Each of the drone's four motor pods needs a nose cap: 600 a year. It must let cooling air in, screen the motor's face and come off by hand for service.

Measure x from the cap's front face, backward negative. The pod is 40 mm across and begins at x -3. Its bore is 37 mm, with a groove 38.3 mm across from x -15.8 to -19.5. The motor's front, 34 across, is at x -23. A shaft of 9 mm turns through the cap's middle; it leans 3 degrees and is about 1 mm off centre there. The propeller turns just ahead, so nothing may stand forward of x 2.

The motor and its controller shed about 33 W at full speed, and I want at least 400 mm² open to the air. The cap carries no thrust, but it must not shake loose.

Air and screening pull against each other, so the face is a sunken disc of 27 mm diameter inside a rounded lip, held by six spokes 1.5 mm wide. Air enters round the disc through about 350 mm². The shaft's hole, 15.5 mm, adds some 125 mm² round the shaft and leaves at least 2 mm for its lean.

A spigot with 0.15 mm of play centres the cap in the pod. Three arms, 0.9 mm thick, reach back from it and snap into the groove. Each bends by 0.5 mm over about 8.6 mm, so the strain is 1.5 x 0.9 x 0.5 / 8.6² = 0.9 per cent if it is taken as a flat strip, which PA12 bears many times. The barbs hold by a 45 degree ramp, so a firm pull frees them. The arms end about 3 mm ahead of the leaning motor.

I sinter it: a mould would need extra movements for the barbs, and 600 a year do not call for one.

CAD program (CadQuery, mm):

```python
"""Cowl. The pod's lip and sunken face. Air enters between them; three barbed arms snap into the pod."""

import cadquery as cq

POD_R = 20
POD_FRONT = -3
POD_BORE = 18.5
LIP_R, COWL_SPIGOT, COWL_WALL, COWL_PLAY = 1.1, -7, 0.9, 0.15
DISH_X, DISH_T, DISH_R, DISH_HOLE = -2.3, 1.2, 13.5, 15.5  # the face leaves 470 mm2 open for cooling air
BARB_X, BARB_END, BARB, BARB_ARC, BARBS = -15, -19, 0.5, 30, 3  # a barb's back is a ramp of 45 degrees, so that the cowl pulls off again
DISH_SPOKES, DISH_SPOKE = 6, 1.5

outer = POD_BORE - COWL_PLAY
inner, crest = outer - COWL_WALL, BARB_X - BARB - COWL_PLAY

ring = (
    cq.Workplane("XY")
    .polyline([(0, inner), (0, POD_R), (POD_FRONT, POD_R), (POD_FRONT, outer), (COWL_SPIGOT, outer), (COWL_SPIGOT, inner)])
    .close()
    .revolve(360, (0, 0, 0), (1, 0, 0))
    .faces(">X")
    .edges()
    .fillet(LIP_R)
)
dish = (
    cq.Workplane("XY")
    .moveTo(DISH_X - DISH_T, DISH_HOLE / 2)
    .rect(DISH_T, DISH_R - DISH_HOLE / 2, centered=False)
    .revolve(360, (0, 0, 0), (1, 0, 0))
)
spokes = (
    cq.Workplane("YZ", origin=(DISH_X - DISH_T, 0, 0))
    .polarArray((DISH_R + inner) / 2, 180 / DISH_SPOKES, 360, DISH_SPOKES)
    .rect(inner - DISH_R + 1, DISH_SPOKE)
    .extrude(DISH_T)
)
cowl = ring.union(spokes).union(dish)

arm = (
    cq.Workplane("XY")
    .polyline([(COWL_SPIGOT, inner), (COWL_SPIGOT, outer), (BARB_X, outer), (crest, POD_BORE + BARB), (crest - 0.6, POD_BORE + BARB), (BARB_END, outer - 0.1), (BARB_END, inner)])
    .close()
    .revolve(BARB_ARC, (0, 0, 0), (1, 0, 0))
)
for k in range(BARBS):
    cowl = cowl.union(arm.rotate((0, 0, 0), (1, 0, 0), 90 - BARB_ARC / 2 + 360 / BARBS * k))

result = cowl
```
